A robot's arm hangs from a level shaft at the shoulder. You are designing the link between the two; we need two a year, one design for both sides.

Zero is the shaft's collar; distances run outward. The shaft is 11.97 mm thick and 39 long, with a 4 mm key, which faces down when the arm is plumb, and an M5 thread in its end for a 16 mm washer. The arm is a 20 mm tube, upright at 77, whose top is 12 mm above the shaft's axis. An M6 cross screw holds it, 6 below the axis, running fore and aft. It must have no play. A shell with a 36.3 bore slides over the link and takes an M4 screw at 31, from straight behind.

Two opposite dogs, 60 degrees wide, stand round the shaft from radius 17 to 23 and reach out to 6. With the arm plumb, one points forward and 17.5 degrees up. The arm must stop on them at 12 degrees back and 47 up.

Worst load: 66 N m against the dogs.

Stop, shaft seat and tube socket go into one piece, so an overload runs from the arm to the dogs without twisting shaft or key. It is turned from 6061-T6 and finished on the mill.

The inner end is a 46 mm flange, 7 thick, with two gaps of 119 degrees: 60 for a dog and 59 for travel. The 66 N m puts 1,650 N on each dog, over about 6 x 6 mm, so some 46 MPa.

The 12 mm bore is broached for the key over 40 mm. Beyond it a 17 mm bore lets the washer and a driver reach the shaft's end. The 36 mm body leaves 7.9 mm either side of the 20.2 mm socket, which is blind at the top and has a lead-in below.

Two M6 threads cross the socket, one 6 below the axis for the cross screw, one 6 above for a set screw that takes up its play. An M4 thread at 31 holds the shell.

The part in CadQuery (millimetres):

```python
"""Arm hub. Z runs outward from the shaft's collar, and Y points down; the core is the arm's tube."""

import math
import cadquery as cq

sin, cos, tan = (lambda a, f=f: f(math.radians(a)) for f in (math.sin, math.cos, math.tan))
ARM_X = 369
CORE_D = 20
CORE_TOP = 12
HUB_D = 36
SHAFT_D = 12
SHOULDER_HOUSING_D = 46
SEAT_Z = 40
SEAT_L = 40
KEY_W = 4
SHOULDER_RANGE = (-10, 45)
OVERRUN = 2
DOG_TURN = 60
HUB_FLANGE_T = 7
HUB_GAP_L = 7.5
GAP_ROOT = 26
GAP_FILLET = 3.5
HUB_GAP_TURN = DOG_TURN + SHOULDER_RANGE[1] - SHOULDER_RANGE[0] + 2 * OVERRUN
SHOULDER_X = 252
HUB_CORE = ARM_X - SHOULDER_X - SEAT_Z  # along the hub, to the core
HUB_L, HUB_BORE, HUB_SOCKET, HUB_LEAD, HUB_SCREW = HUB_CORE + 15, 17, CORE_D + 0.2, 1, 31
CROSS_Z, SET_Z = -6, 6  # from the shoulder's axis: the cross screw, and the set screw that takes up its play


def turned(*profile):
    """Revolves the outline (diameter, z) about Z."""
    return cq.Workplane("XZ").polyline([(d / 2, z) for d, z in profile]).close().revolve(360, (0, 0, 0), (0, 1, 0))


def dog_gap(turn, depth):
    """A gap with radial flanks, turn degrees wide, about +X."""
    root, rim, a = GAP_ROOT / 2, SHOULDER_HOUSING_D, turn / 2
    return (
        cq.Workplane("XY")
        .moveTo(root * cos(a), -root * sin(a))
        .lineTo(rim * cos(a), -rim * sin(a))
        .lineTo(rim, 0)
        .lineTo(rim * cos(a), rim * sin(a))
        .lineTo(root * cos(a), root * sin(a))
        .threePointArc((root, 0), (root * cos(a), -root * sin(a)))
        .close()
        .extrude(depth)
        .edges("|Z").edges("<X")
        .fillet(GAP_FILLET)
    )


KEYWAY_TO = SHAFT_D / 2 + 1.8
HUB = [(SHOULDER_HOUSING_D - 1, 0), (SHOULDER_HOUSING_D, 0.5), (SHOULDER_HOUSING_D, HUB_FLANGE_T), (HUB_D, HUB_FLANGE_T),
       (HUB_D, HUB_L - 2), (HUB_D - 4, HUB_L)]

body = turned(*HUB, (HUB_BORE, HUB_L), (HUB_BORE, SEAT_L), (SHAFT_D, SEAT_L), (SHAFT_D, 0.5), (SHAFT_D + 1, 0))
keyway = cq.Workplane("XY").center(0, KEYWAY_TO / 2).rect(KEY_W, KEYWAY_TO).extrude(SEAT_L)
gap = dog_gap(HUB_GAP_TURN, HUB_GAP_L)

# The core's socket, with its lead-in
socket = (
    cq.Workplane("XY", origin=(0, 0, HUB_CORE))
    .polyline([
        (0, -CORE_TOP),
        (HUB_SOCKET / 2, -CORE_TOP),
        (HUB_SOCKET / 2, HUB_D / 2 - HUB_LEAD / tan(30)),
        (HUB_SOCKET / 2 + HUB_LEAD, HUB_D / 2),
        (HUB_SOCKET / 2 + HUB_LEAD, HUB_D / 2 + 2),
        (0, HUB_D / 2 + 2),
    ])
    .close()
    .revolve(360, (0, 0, 0), (0, 1, 0))
)

core_screws = (
    cq.Workplane("YZ")
    .pushPoints([(-z, HUB_CORE) for z in (CROSS_Z, SET_Z)])
    .circle(6 / 2)
    .extrude(20, both=True)
)
hub_screw = cq.Workplane("YZ").center(0, HUB_SCREW).circle(4 / 2).extrude(20, both=True)

result = (
    body
    .cut(keyway)
    .cut(gap)
    .cut(gap.rotate((0, 0, 0), (0, 0, 1), 180))
    .cut(socket)
    .cut(core_screws)
    .cut(hub_screw)
)
```
